- Where the shoulder harness of a prosthetic arm meets its control cable, behind the upper arm.
- One side: a sewn eye of polyester webbing, 25 mm wide and 1 mm thick, with an inside radius of 2.6 mm.
- Other side, in line with the strap's middle: a 1.6 mm stranded stainless cable, fixed for good.
- Pull: 130 N each time the hook is opened.
- It hangs free between strap and cable and lies against clothing, so it has to be flat and must not fray the webbing or snag.
- 200 a year. Sweat, washing.

A separate eye and cable end would need a joint between them, so I make both in one piece. The blank is laser-cut from 4 mm 304 with a square tang. The tang is turned to 3.6 mm in diameter and drilled 1.7 mm, 10 mm deep, for the cable. 304 is soft enough to swage onto the strands, with 0.95 mm of wall. The tang sets the plate's thickness.

The slot is 26 mm wide for the 25 mm strap, and 3.5 mm long. The bar is 3 × 4 mm: its diagonal is 5 mm, so it turns inside the eye's 5.2 mm. Taken as a simple beam, it bends by 130 × 26 / 8 = 423 N mm on 6 mm³, or 70 MPa, well within soft 304.

A yoke 5 mm deep at its middle leads the pull from the two sides to the shank. The corners are rounded by 2 and 3 mm, and the piece is tumbled before use so that no edge cuts the webbing. It is 33 mm wide and 22 mm long.

The model, in CadQuery:

```python
"""Hanger."""

import math
import cadquery as cq

CABLE_HOLE, SWAGE_DEPTH = 1.7, 10
HANGER_T, HANGER_W, HANGER_BAR, HANGER_SLOT, HANGER_YOKE = 4, 33, 3, 3.5, 5  # one piece with its shank
HANGER_SHANK_D, HANGER_SHANK_L = 3.6, 10.5
SLOT_W = 26


def turned(profile):
    """A body of revolution about X from corners of x, radius."""
    return cq.Workplane("XY").polyline(profile).close().revolve(360, (0, 0, 0), (1, 0, 0))


def drill_point(d, angle=118):
    return d / 2 / math.tan(math.radians(angle / 2))


def cable_hole(mouth):
    """Corners of the blind hole that the cable is swaged in."""
    return [(mouth - SWAGE_DEPTH - drill_point(CABLE_HOLE), 0), (mouth - SWAGE_DEPTH, CABLE_HOLE / 2), (mouth, CABLE_HOLE / 2)]


HANGER_NOSE = HANGER_BAR / 2 + HANGER_SLOT + HANGER_YOKE
HANGER_L = HANGER_NOSE + HANGER_SHANK_L
HANGER_SHANK = [(HANGER_L, HANGER_SHANK_D / 2 - 0.3), (HANGER_L - 0.3, HANGER_SHANK_D / 2), (HANGER_NOSE, HANGER_SHANK_D / 2)]


def hanger_body():
    """The bar for the strap, and the yoke that carries the shank."""
    half = [(-HANGER_BAR / 2, HANGER_W / 2), (HANGER_NOSE - 2, HANGER_W / 2), (HANGER_NOSE, HANGER_T)]
    body = (
        cq.Workplane("XY", origin=(0, 0, -HANGER_T / 2))
        .polyline([(x, -y) for x, y in half] + half[::-1])
        .close()
        .extrude(HANGER_T)
        .edges("|Z and (>Y or <Y) and (not <X)")
        .fillet(3)
        .edges("|Z and <X")
        .fillet(2)
    )
    slot = (
        cq.Workplane("XY", origin=((HANGER_BAR + HANGER_SLOT) / 2, 0, 0))
        .box(HANGER_SLOT, SLOT_W, 2 * HANGER_T)
        .edges("|Z")
        .fillet(1)
    )
    return body.cut(slot)


hole = cable_hole(HANGER_L)
shank = turned([(HANGER_NOSE, 0), (HANGER_L, 0), *HANGER_SHANK])
hanger = hanger_body().union(shank).cut(turned([*hole, (HANGER_L, 0)]))

result = hanger
```
